The corner cover of a pallet robot, round a safety scanner. It serves two opposite corners. Sizes are from the robot's centre (x along, y across) and the floor.

- Frame faces at x 595 and y 380, with M5 threads 180 up: at x 420 and 495, and at y 235 and 290.
- Scanner: axis at (600, 385), head up to 50 mm in radius, beam 190 up. It must see 270 degrees, along both sides of the robot.
- Next to it: hatches ending at x 384 and y 214. The side hatch's face is at y 448 below the beam and 424 above; the end hatch's is at x 639. Both have a groove back to the frame.
- Deck edge at x 653 and y 438, ramping in to x 629 and y 414 at the hatches, top at 320.
- It holds a stop-button housing 46 square at x 447, 257 up, and two lamps of 40 x 30 round the corner, 252 up.
- Two sensors look out 10 degrees downwards, at (420, 440) and (655, 275), 39.5 up.
- Limits: x 690, y 475, 25 above the floor. It takes light knocks.
- 400 a year.

The cover turns a corner, steps in and out and carries a deep groove, which rules out folded sheet. At 400 a year one mould is justified. PC-ABS, 3 mm thick (2.3 mm in the sloping ramps beside the seams), stands knocks.

The groove decides the shape. It is 65 mm deep and 25 mm high at its back wall, which lies flat on the frame. The scanner's axis is then 2 mm outside that wall, so the beam runs along both sides of the robot. An opening of 52 mm radius leaves 2 mm round the scanner's head. The four fixing screws sit in the groove, out of sight.

Above the groove the face ramps back 24 mm at each seam to meet the hatches, with a 2 mm gap. Below the groove it does so only at the end hatch. Near the top a rim stands 12 mm proud and takes bumps before the lamps and the stop button do.

The screw and sensor holes point in several directions. They are drilled in a jig after moulding, which keeps them out of the mould.

The part in FreeCAD (millimetres):

```python
"""Scanner cover."""

import math
import FreeCAD as App
import Part
from FreeCAD import Vector

CLEARANCE = {3: 3.4, 4: 4.5, 5: 5.5, 6: 6.6, 8: 9, 10: 11}
BODY_X, BODY_Y, BODY_R, WALL = 663, 448, 72, 3
RIM, RIM_R = 12, 62
GROOVE, GROOVE_LOW, GROOVE_HIGH, LEDGE_Z = 65, 173, 198, 169.5
SEAM_X, SEAM_Y, SEAM_GAP = 385, 215, 2
SET_BACK, RAMP, RAMP_LAND = 24, 28, 3
OUTSIDE = [(-20, 30, 52, 0, 1), (-18, 30.05, 54, 0, 1), (-14, 30.5, 58, 0, 1), (0, 46, BODY_R, 0, 1), (0, 165, BODY_R, 0, 1), (-4, LEDGE_Z, 68, 0, 1),
           (-GROOVE, GROOVE_LOW, 7, 0, 0), (-GROOVE, GROOVE_HIGH, 7, 0, 0), (-4, 201.5, 68, 1, 1), (0, 206, BODY_R, 1, 1), (0, 291, BODY_R, 1, 1),
           (RIM, 301, RIM_R, 1, 1), (RIM, 312, RIM_R, 1, 1), (9, 315, 59, 1, 1), (-9, 316, 41, 1, 1)]
INSIDE = [(-20, 33, 52, 0, 1), (-15.5, 33.5, 56.5, 0, 1), (-WALL, 47, 69, 0, 1), (-WALL, 164, 69, 0, 1), (-5.5, 166.5, 66.5, 0, 1),
          (-GROOVE - WALL, 170, 4, 0, 0), (-GROOVE - WALL, 201, 4, 0, 0), (-5.5, 204.5, 66.5, 1, 1), (-WALL, 207, 69, 1, 1), (-WALL, 292.5, 69, 1, 1),
          (9, 302.5, 59, 1, 1), (9, 311, 59, 1, 1), (8, 312, 58, 1, 1), (-9, 313, 41, 1, 1)]
COVER_SCREW_X, COVER_SCREW_Y, COVER_SCREW_Z = (420, 495), (235, 290), 180
STOP_X = 447
STOP_Z = 257
BEZEL_CUP = 46
LAMP_Z, LAMP_OFFSET, LAMP_W, LAMP_H = 252, 30, 40, 30
APERTURE_D, APERTURE_OUT, APERTURE_Z, APERTURE_DIP = 14, -8, 39.5, 42  # in the skirt's foot bevel, for the proximity sensors
SCANNER_X = 600
SCANNER_Y = 385
FRAME_X = BODY_X - GROOVE - WALL
FRAME_Y = BODY_Y - GROOVE - WALL
PROXIMITY_X = 420
PROXIMITY_Y = 275


def at_scanner():
    """The scanner's frame: x looks out along the diagonal."""
    return App.Placement(Vector(SCANNER_X, SCANNER_Y, 0), App.Rotation(Vector(0, 0, 1), 45))


def plan(out, z, r, side, end, x0, y0):
    """The skin's outline round the rear right corner at one height, closed at x0 and y0."""
    x, y, ramp_x, ramp_y = BODY_X + out, BODY_Y + out, SEAM_X + RAMP_LAND, SEAM_Y + RAMP_LAND
    waist, nose, bulge = y - side * SET_BACK, x - end * SET_BACK, r * (1 - math.sqrt(0.5))
    points = [(x - r, y), (ramp_x + RAMP, y), (ramp_x, waist), (x0, waist), (x0, y0), (nose, y0), (nose, ramp_y), (x, ramp_y + RAMP), (x, y - r)]
    lines = [Part.LineSegment(Vector(*a, z), Vector(*b, z)).toShape() for a, b in zip(points, points[1:])]
    arc = Part.Arc(Vector(x, y - r, z), Vector(x - bulge, y - bulge, z), Vector(x - r, y, z)).toShape()
    return Part.Wire([*lines, arc])


def corner_body(rows, past=0):
    """The solid within those rows; past carries it on beyond the seams, the foot and the top."""
    if past:
        rows = [(rows[0][0], rows[0][1] - past, *rows[0][2:]), *rows, (rows[-1][0], rows[-1][1] + past, *rows[-1][2:])]
    return Part.makeLoft([plan(*row, SEAM_X + SEAM_GAP / 2 - past, SEAM_Y + SEAM_GAP / 2 - past) for row in rows], True, True)


def at_lamps():
    """The frames of a corner's two lamps, on the axis of its radius: x looks out along the diagonal."""
    middle = App.Placement(Vector(BODY_X - BODY_R, BODY_Y - BODY_R, LAMP_Z), App.Rotation(Vector(0, 0, 1), 45))
    return [middle, middle * App.Placement(Vector(0, 0, 0), App.Rotation(Vector(1, 0, 0), 180))]


def lamp_outline(x, inset):
    """The lamp window's rounded outline at x, drawn in by inset."""
    r = 8 - inset
    y, z = (LAMP_W + 1) / 2 - 8, (LAMP_H + 1) / 2 - 8
    corners = []
    for start, cy, cz in [(0, y, z), (90, -y, z), (180, -y, -z), (270, y, -z)]:
        angles = [math.radians(start + turn) for turn in (0, 45, 90)]
        corners.append([Vector(x, LAMP_OFFSET + cy + r * math.cos(a), cz + r * math.sin(a)) for a in angles])
    edges = []
    for corner, following in zip(corners, [*corners[1:], corners[0]]):
        edges.append(Part.Arc(*corner).toShape())
        edges.append(Part.LineSegment(corner[2], following[0]).toShape())
    return Part.Wire(edges)


def lamp_window():
    depth = 40
    return Part.makeLoft([lamp_outline(BODY_R + 3, 0), lamp_outline(BODY_R + 3 - depth, depth * math.tan(math.radians(1)))], True, True)


def corner_shell():
    shell = corner_body(OUTSIDE).cut(corner_body(INSIDE, 10)).removeSplitter()
    window = lamp_window()
    for lamp in at_lamps():
        shell = shell.cut(window.transformed(lamp.toMatrix()))
    size = BEZEL_CUP + 0.4
    stop = Part.makeBox(size, WALL + 2, size, Vector(STOP_X - size / 2, BODY_Y - WALL - 1, STOP_Z - size / 2))
    stop = stop.makeFillet(6, [e for e in stop.Edges if e.BoundBox.YLength > 1])
    return shell.cut(stop)


def apertures():
    """Middle and outward axis of the holes that a corner's proximity sensors look through."""
    out, down = math.cos(math.radians(APERTURE_DIP)), -math.sin(math.radians(APERTURE_DIP))
    return [(Vector(PROXIMITY_X, BODY_Y + APERTURE_OUT, APERTURE_Z), Vector(0, out, down)),
            (Vector(BODY_X + APERTURE_OUT, PROXIMITY_Y, APERTURE_Z), Vector(out, 0, down))]


def cover_holes():
    holes = [Part.makeCylinder(APERTURE_D / 2, 2 * WALL, middle - axis * WALL, axis) for middle, axis in apertures()]
    for x in COVER_SCREW_X:
        holes.append(Part.makeCylinder(CLEARANCE[6] / 2, WALL + 2, Vector(x, FRAME_Y - 1, COVER_SCREW_Z), Vector(0, 1, 0)))
    for y in COVER_SCREW_Y:
        holes.append(Part.makeCylinder(CLEARANCE[6] / 2, WALL + 2, Vector(FRAME_X - 1, y, COVER_SCREW_Z), Vector(1, 0, 0)))
    return holes


def scanner_shell():
    # the scanner's hood stands in the groove
    sides = Part.makePolygon([Vector(0, 52, 160), Vector(-80, 56, 160), Vector(-80, -56, 160), Vector(0, -52, 160)])
    front = Part.Arc(Vector(0, -52, 160), Vector(52, 0, 160), Vector(0, 52, 160)).toShape()
    hood = Part.Face(Part.Wire([*sides.Edges, front])).extrude(Vector(0, 0, 50))
    return corner_shell().cut(hood.transformed(at_scanner().toMatrix()))


result = scanner_shell()
for hole in cover_holes():
    result = result.cut(hole)
result = result.removeSplitter()
Part.show(result)
```
